Inside a hexacopter's plastic body, one part must tie the six arm hinges together at the top and carry the avionics. From the aircraft's centre, each hinge offers two M3 threads 145 mm out and 9.5 mm to each side, at 60° steps from +x, with a 9 mm wide boss standing up between them. Full thrust puts 11.7 N m on each hinge, whose lower fixing is about 44 mm beneath. Standoffs support it at (±46, ±27) and (±22, 125) mm. It carries a 10 W computer at (0, 86) with four M3 threads 58 × 40 mm apart, a 30 mm fan at (0, 133) blowing down into a duct 58 mm wide inside and 62 mm over its walls, and a satellite receiver on three posts, one of them toward +y, on a 30 mm circle about (0, −95). Cables come up from below at (0, −55), and each arm's wires need tying 66 mm out. Yearly need: 2,000.

Each hinge pushes inward with 11.7 N m / 44 mm, about 270 N. Opposite arms balance, so I want straight metal between them: a plate with six spokes that taper from 56 to 28 mm.

I cut it by laser from 2 mm 6061-T6. At the 12 mm wide lightening slots a spoke still has about 42 mm² of section, so the stress is only some 6 MPa; stiffness matters more. Aluminium also spreads the computer's heat, which a plastic or glass-fibre plate would not do as well.

Each spoke ends in a fork, 9.4 mm wide, that finds the hinge's boss before the screws go in. The tail runs on, 64 mm wide, to close the top of the fan's duct. The fan's M3 threads are tapped in the plate, four turns deep, enough for so light a unit. A 25 mm hole takes a cable grommet, and pairs of small slots take the ties.

The model, in CadQuery:

```python
"""Deck."""

import math
import cadquery as cq

ARM_COUNT = 6
ARM_STEP = 360 / ARM_COUNT
BODY_WALL = 3
CORE_SEAM = [(0, -161, 110), (34, -151, 4), (48, -135, 4), (104, -99, 4)]
DUCT_W = 60
BOARD_POSTS = [(x, y) for x in (-46, 46) for y in (-27, 27)]
TAIL_POSTS = [(x, 125) for x in (-22, 22)]  # they stand a board's thickness higher, and steady the deck under computer and fan
ROOT_BOSS_W = 9
TIE_R, TIE_Y = 145, 9.5  # the deck's two screws on each root
DECK_GROMMET = dict(hole=25, bore=19, panel=2, outside=31, flange=2)
FAN_P = 24  # pitch of the four screw holes
FAN_BORE = 27.6  # the opening of the fan itself, and of the plate under it
HARNESS_R, HARNESS_Y, HARNESS_W, HARNESS_SLOT = 66, 0.85, 8.7, (3.5, 2)  # a tie holds each arm's wires under the deck
DECK_T = 2
DECK_OUTLINE = [(22, -124, 12), (60, -36, 10), (60, 36, 10), (DUCT_W / 2 + 2, 112, 10)]
DECK_TAIL_GAP = 0.6
SPOKE_END, SPOKE_WIDTHS, SPOKE_WINDOW = 150, (56, 28), ((92, 128), 12)
DECK_HOLE_Y, DECK_HOLE_D = -55, DECK_GROMMET["hole"]
GNSS_Y = -95
GNSS_PCD = 30
COMPUTER_Y = 86
COMPUTER_HOLES = [(x, y) for x in (-29, 29) for y in (-20, 20)]
FAN_Y, FAN_SCREWS = 133, [(x, y) for x in (-FAN_P / 2, FAN_P / 2) for y in (-FAN_P / 2, FAN_P / 2)]
ARMS = range(ARM_COUNT)
SIDES = (1, -1)


def anticlockwise(corners):
    area = sum(a[0] * b[1] - b[0] * a[1] for a, b in zip(corners, [*corners[1:], corners[0]]))
    return list(corners) if area > 0 else list(corners)[::-1]


def rounding(before, corner, after, radius):
    """Start, middle and end of the arc that rounds a corner."""
    back, on = (before - corner).normalized(), (after - corner).normalized()
    half = back.getAngle(on) / 2
    reach = radius / math.tan(half)
    return corner + back * reach, corner + (back + on).normalized() * (radius / math.sin(half) - radius), corner + on * reach


def contour(corners):
    """A plate of the deck's thickness within corners (x, y) or (x, y, radius)."""
    corners = anticlockwise(corners)
    points = [cq.Vector(c[0], c[1]) for c in corners]
    turns = [rounding(points[i - 1], p, points[(i + 1) % len(points)], c[2]) if len(c) > 2 and c[2] else (p,) for i, (p, c) in enumerate(zip(points, corners))]
    start = turns[0][-1]
    path = cq.Workplane("XY").moveTo(start.x, start.y)
    for turn in [*turns[1:], turns[0]]:
        path = path.lineTo(turn[0].x, turn[0].y)
        if len(turn) > 1:
            path = path.threePointArc((turn[1].x, turn[1].y), (turn[2].x, turn[2].y))
    return path.close().extrude(DECK_T)


def inset(corners, by):
    """The same outline, moved inward all round."""
    corners, moved = anticlockwise(corners), []
    for i, c in enumerate(corners):
        a, p, b = (cq.Vector(q[0], q[1]) for q in (corners[i - 1], c, corners[(i + 1) % len(corners)]))
        m, n = (cq.Vector(-d.y, d.x).normalized() for d in (p - a, b - p))
        p = p + (m + n) * (by / (1 + m.dot(n)))
        radius = max(c[2] - math.copysign(1, m.cross(n).z) * by, 0.5) if len(c) > 2 and c[2] else 0
        moved.append((p.x, p.y, radius))
    return moved


def mirrored_y(half):
    return [*half, *[(c[0], -c[1], *c[2:]) for c in half[::-1] if c[1]]]


def mirrored_x(half):
    return [*half, *[(-c[0], *c[1:]) for c in half[::-1] if c[0]]]


def oblong(width, height, radius=0, x=0, y=0):
    return [(x + i * width / 2, y + j * height / 2, radius) for i, j in ((1, -1), (1, 1), (-1, 1), (-1, -1))]


def on_circle(radius, count, start=45):
    return [(radius * math.cos(a), radius * math.sin(a)) for a in (math.radians(start + 360 * i / count) for i in range(count))]


DECK_POSTS = BOARD_POSTS + TAIL_POSTS
DECK_TIES = [(TIE_R, side * TIE_Y) for side in SIDES]  # on the first arm
GNSS_HOLES = on_circle(GNSS_PCD / 2, 3, 90)


def core_outline(quarter):
    return mirrored_x(mirrored_y(quarter))


def deck_blank():
    """The deck before the fan's holes are tapped."""
    (near, far), window = SPOKE_WINDOW
    spoke = (
        contour(mirrored_y([(0, -SPOKE_WIDTHS[0] / 2), (SPOKE_END, -SPOKE_WIDTHS[1] / 2, 2)]))
        .cut(contour(oblong(24, ROOT_BOSS_W + 0.4, 1, SPOKE_END + 1)))  # the fork that finds the root's boss
        .cut(cq.Workplane("XY").pushPoints([((near + far) / 2, 0)]).slot2D(far - near, window).extrude(DECK_T))
    )
    # the lid of the fan's duct
    tail = contour(inset(core_outline(CORE_SEAM), BODY_WALL + DECK_TAIL_GAP)).intersect(
        contour(oblong(DUCT_W + 4, 80, 0, 0, FAN_Y))
    )
    deck = contour(mirrored_x(DECK_OUTLINE)).union(tail)
    for k in ARMS:
        deck = deck.union(spoke.rotate((0, 0, 0), (0, 0, 1), ARM_STEP * k))

    ties = cq.Workplane("XY").pushPoints(DECK_TIES).circle(1.7).extrude(DECK_T)
    slots = [contour(oblong(*HARNESS_SLOT, 0.4, HARNESS_R, HARNESS_Y + side * (HARNESS_W + HARNESS_SLOT[1]) / 2)) for side in SIDES]
    for k in ARMS:
        for opening in (ties, *slots):
            deck = deck.cut(opening.rotate((0, 0, 0), (0, 0, 1), ARM_STEP * k))

    screws = [*DECK_POSTS, *[(x, COMPUTER_Y + y) for x, y in COMPUTER_HOLES], *[(x, GNSS_Y + y) for x, y in GNSS_HOLES]]
    return (
        deck.cut(cq.Workplane("XY").pushPoints(screws).circle(1.7).extrude(DECK_T))
        .cut(cq.Workplane("XY").pushPoints([(0, DECK_HOLE_Y)]).circle(DECK_HOLE_D / 2).extrude(DECK_T))
        .cut(cq.Workplane("XY").pushPoints([(0, FAN_Y)]).circle(FAN_BORE / 2).extrude(DECK_T))
    )


fan_holes = cq.Workplane("XY").pushPoints([(x, FAN_Y + y) for x, y in FAN_SCREWS]).circle(1.5).extrude(DECK_T)  # M3

result = deck_blank().cut(fan_holes)
```
